This housing holds a wrist joint's drive in a cobot arm and joins it to a link at right angles; 80 a year.

Datum: the joint's axis, with z = 0 at the output's coupling face; mm.
- Gear: 70 across, seated at z = 26, eight M3 on a 64 circle.
- Shaft seal between gear and motor: 23 across, z = 23 to 26.
- Front shaft bearing: 26 across, z = 28 to 33, on a wave spring at z = 27 to 28.
- Motor stator: 48 across, z = 35 to 55.
- Bearing plate: 67 across, underside at z = 57, three M3 on radius 28.
- Circuit board at z = 81. Fingers must reach a plug under its edge.
- Link: its axis crosses the joint's at z = 52, and its face is 74.3 from the joint's axis. Its spigot is 64 across and 8 long, with eight radial M3 screws 4.5 from the face and a 3 mm pin on the side toward z = 0.
- Leads with plugs pass from board to link.
- Load: 28 N m in any direction. Indoors.

Two hollow barrels meeting at right angles suit a casting. At 80 a year a die does not pay, so it is sand cast in A356 round one core, then bored from three sides for gear, motor and link.

The main barrel is 76 mm outside, which leaves 3 mm round the gear. Round the stator the metal stays thick, to take the screws for gear and bearing plate.

The neck is 75 mm across. Its socket has a 71 mm seat for a rubber band that covers the screws, so its wall is 3.5 mm. There, 28 N m gives 28,000 / 11,900 = 2.4 MPa before the screw holes. A slot in the rim takes the link's pin.

The rear rim slopes, from z = 92.5 beside the neck to 60.5 opposite. That is well below the board at 81, so fingers reach under it. A 26 mm opening lets the leads into the neck.

CAD program (CadQuery, mm):

```python
"""Long wrist housing."""

import math
import cadquery as cq

FOREARM_OFFSET = 7
WRIST_OFFSET = 133.3
WRIST_2 = 99.7
RIM_SLOPE = 0.42
FIT = 0.03
OUTER_PLAY = 0.01
PRELOAD_T = 1
SMALL_CLOCK_D = 3


class LITTLE:
    od, seat, band, bore, spigot = 75, 71, 9, 64, 8
    screw, count = 3, 8
    pin, pin_z = SMALL_CLOCK_D, 3.5


class SMALL:
    coupling = LITTLE
    od, wall, front, axis_z, rim_z, blend = 76, 3, 2.5, 52, 76.5, 3
    gear_d, hat_z = 70, (24, 26)
    gear_bc, gear_n, screw, thread = 64, 8, 3, 9
    seal_t, seal_boss = 3, 29
    bearing, lip, web_z = (17, 26, 5), 23, 33
    stator, stator_z = (48, 28), (35, 55)
    shoulder_z = 57
    post_r, posts = 28, (60, 180, 300)
    way = (26, 57, 27)


SMALL.neck, LONG_NECK = WRIST_2 - SMALL.axis_z, WRIST_OFFSET - FOREARM_OFFSET - SMALL.axis_z
UP, DOWN = (0, 0, 1), (0, 0, -1)
PITCH = {3: 0.5}
CLEAR = {3: 3.4}
TAP_DRILL = {3: 2.5}
POINT = 0.3                             # a 118 degree drill point, in diameters
SINK = 2.24                             # head of ISO 10642, in diameters
SUNK = 0.2                              # how far a countersunk head lies under the face


def polar(r, angle):
    return r * math.cos(math.radians(angle)), r * math.sin(math.radians(angle))


def circle(d, count):
    """Places on a bolt circle; the first lies half a step from +x."""
    return [polar(d / 2, 180 / count + 360 * k / count) for k in range(count)]


def turned(points):
    """A round piece about z from its (diameter, z) corners; a third number chamfers a corner."""
    corners = []
    for k, (d, z, *edge) in enumerate(points):
        here = cq.Vector(d / 2, z)
        beside = [cq.Vector(p[0] / 2, p[1]) for p in (points[k - 1], points[(k + 1) % len(points)])]
        corners += [here + (p - here).normalized() * edge[0] for p in beside] if edge else [here]
    return (cq.Workplane("XZ").polyline([(p.x, p.y) for p in corners]).close()
            .revolve(360, (0, 0, 0), (0, 1, 0)))


def placed(tool, spots):
    """Copies of a tool at each (mouth, direction)."""
    return cq.Workplane("XY").newObject(
        [tool.val().moved(cq.Location(cq.Plane(at, normal=along))) for at, along in spots])


def tapped(d, depth):
    """A blind tapped hole, which ends in the drill's point."""
    core, drilled = TAP_DRILL[d], depth + 3 * PITCH[d]
    return turned([(0, -0.01), (d, -0.01), (d, depth), (core, depth), (core, drilled), (0, drilled + POINT * core)])


def sunk(screw, depth):
    d, sink = CLEAR[screw], SINK * screw + 2 * SUNK
    return turned([(0, -0.5), (sink + 1, -0.5), (d, (sink - d) / 2), (d, depth + 0.01), (0, depth + 0.01)])


def housing_skin(s, neck):
    """Barrel and neck, blended."""
    barrel = (cq.Workplane("XY", origin=(0, 0, s.front))
              .cylinder(s.rim_z + s.od / 2 - s.front, s.od / 2, centered=(True, True, False)))
    branch = (cq.Workplane(cq.Plane((0, 0, s.axis_z), (0, 0, -1), (1, 0, 0)))
              .circle(s.coupling.od / 2).extrude(neck))
    above_rim = (cq.Workplane(cq.Plane((0, 0, s.rim_z), (1, 0, RIM_SLOPE), (-RIM_SLOPE, 0, 1)))
                 .rect(4 * s.od, 4 * s.od).extrude(2 * s.od))
    return barrel.union(branch).edges("%BSPLINE").fillet(s.blend).cut(above_rim)


def spring_z(s):
    """The floor of the front bearing's seat, on which its wave spring lies."""
    return s.web_z - s.bearing[2] - PRELOAD_T


def seal_z(s):
    """The face of the boss that holds the seal between gear and motor."""
    return spring_z(s) - 1 - s.seal_t


def housing_bore(s):
    seat, seat_z = s.bearing[1] + OUTER_PLAY, spring_z(s)
    top, room, step = s.rim_z + s.od / 2, s.od - 2 * s.wall, s.stator[0] - 4
    lead_in = lambda d, z: [(d + 1, z), (d, z + 0.5)]
    return [(0, s.front), *lead_in(s.gear_d, s.front), (s.gear_d, s.hat_z[1]), (s.seal_boss, s.hat_z[1]), (s.seal_boss, seal_z(s)), *lead_in(s.lip, seal_z(s)), (s.lip, seat_z),
            (seat, seat_z), (seat, s.web_z, 0.4), (step, s.web_z), (step, s.stator_z[0]), (s.stator[0], s.stator_z[0]),
            (s.stator[0], s.shoulder_z, 0.5), (room, s.shoulder_z), (room, top), (0, top)]


s = SMALL
neck = LONG_NECK

c, (way_d, way_z, way_x) = s.coupling, s.way
neck_face = cq.Plane((neck, 0, s.axis_z), (0, 0, -1), (1, 0, 0))

housing = housing_skin(s, neck).cut(turned(housing_bore(s)))

# the band's seat, and the bore with its lead-in
housing = housing.cut(cq.Workplane(neck_face).circle(c.od / 2 + 15).circle(c.seat / 2).extrude(-c.band))
floor = -c.spigot - 1
socket = turned([(0, floor), (c.bore, floor), (c.bore, -0.5), (c.bore + 1, 0), (0, 0)])
housing = housing.cut(cq.Workplane(obj=socket.val().moved(cq.Location(neck_face))))

housing = housing.cut(
    cq.Workplane("YZ", origin=(s.neck - c.band, 0, s.axis_z)).circle(c.bore / 2 - 2).extrude(neck))
# the wires' way from the board to the neck
housing = housing.cut(cq.Workplane("YZ", origin=(way_x, 0, way_z)).circle(way_d / 2).extrude(neck))

# the slot in the socket's rim that takes the spigot's pin, so that a link fits one way only
clock_depth = c.pin_z + c.pin / 2 + 0.5
clock_w = c.pin + FIT
housing = housing.cut(
    cq.Workplane(neck_face).center((c.bore + c.seat) / 4, 0)
    .slot2D((c.seat - c.bore) / 2 + 1 + clock_w, clock_w).extrude(-clock_depth))

gear_spots = [((x, y, s.hat_z[1]), UP) for x, y in circle(s.gear_bc, s.gear_n)]
post_spots = [((*polar(s.post_r, a), s.shoulder_z), DOWN) for a in s.posts]
coupling_spots = [((neck - c.band / 2, y * c.seat / 2, s.axis_z + z * c.seat / 2), (0, -y, -z))
                  for y, z in circle(2, c.count)]
housing = (housing
           .cut(placed(tapped(s.screw, s.thread), gear_spots))
           .cut(placed(tapped(3, 7), post_spots))
           .cut(placed(sunk(c.screw, (c.seat - c.bore) / 2 + 0.5), coupling_spots)))

result = housing
```
